An incubator's chamber reaches 180 °C, yet the case's front frame must stay touchable. The chamber's flange is held 18.5 mm behind that frame by metal standoffs. This part fills the gap at the left and right of the mouth: two per cabinet, 2,000 a year.

Measured from the chamber's axis:

- The chamber wall, with its heater band, reaches x ±236.9 mm.
- The flange ends at x ±289 and z ±340.
- Insulation above and below the mouth ends at x ±237.5.
- Standoffs, 7.1 mm across, on both sides: x ±275 at z ±236 and ±286. On the right only: x 280 at z -9 and 49.
- The standoffs alone must set the gap.
- With 120 K across the gap, each piece may pass at most 15 W, standoffs not counted.
- No load.

What counts here is low conductivity at 180 °C, so I use ceramic fibre board, sawn to a strip and bored. At 0.06 W/mK a strip of 51.5 x 680 mm, 18 mm thick, passes 0.035 x 0.06 x 120 / 0.018 = 14 W, just inside the limit.

The thickness stays 0.5 mm below the gap. A thicker strip could hold frame and flange apart before the standoffs seat.

The inner edge lies at x 237.5, which clears the heater band by 0.6 mm and meets the insulation above and below the mouth. The outer edge and both ends follow the flange.

Six 8 mm bores let the strip slip over the standoffs with 0.45 mm to spare all round. The standoffs at x -275 stand at the same heights as the four at x 275, so the same strip, turned about its upright axis, also fits the left side. Two bores stay empty there, a small loss against keeping a second part.

CAD program (CadQuery, mm):

```python
"""Thermal break. Fills the gap between the front frame and the liner's flange, beside the mouth.

The right-hand strip, drawn lying flat: x and y start at the chamber's axis, y is the height (z in the brief),
and z runs through the thickness, from its middle toward the front frame.
"""

import cadquery as cq

CW = 470
FLANGE_W = 578
FLANGE_H = 680
PILLAR_D = 7.1
BREAK_T = 18
BREAK_GAP = 2.5
FORK_HOLES = 50
INNER_AXIS = -275
INNER_HINGES = (261, -261)
INNER_KEEPER = 268.5
KEEPER_SCREWS = [(11.5, -9), (11.5, 49)]
FORK_SEATS = [(INNER_AXIS, z + k * FORK_HOLES / 2) for z in INNER_HINGES for k in (-1, 1)]
LINER_SCREWS = [(-x, z) for x, z in FORK_SEATS] + [(0, 322), (0, -322)]
FLANGE_HOLES = FORK_SEATS + LINER_SCREWS + [(INNER_KEEPER + x, z) for x, z in KEEPER_SCREWS]

result = (
    cq.Workplane("XY", origin=(CW / 2 + BREAK_GAP, 0, 0))
    .box(FLANGE_W / 2 - CW / 2 - BREAK_GAP, FLANGE_H, BREAK_T, centered=(False, True, True))
    .faces(">Z")
    .workplane(origin=(0, 0, 0))
    .pushPoints(FLANGE_HOLES)
    .hole(PILLAR_D + 0.9)
)
```
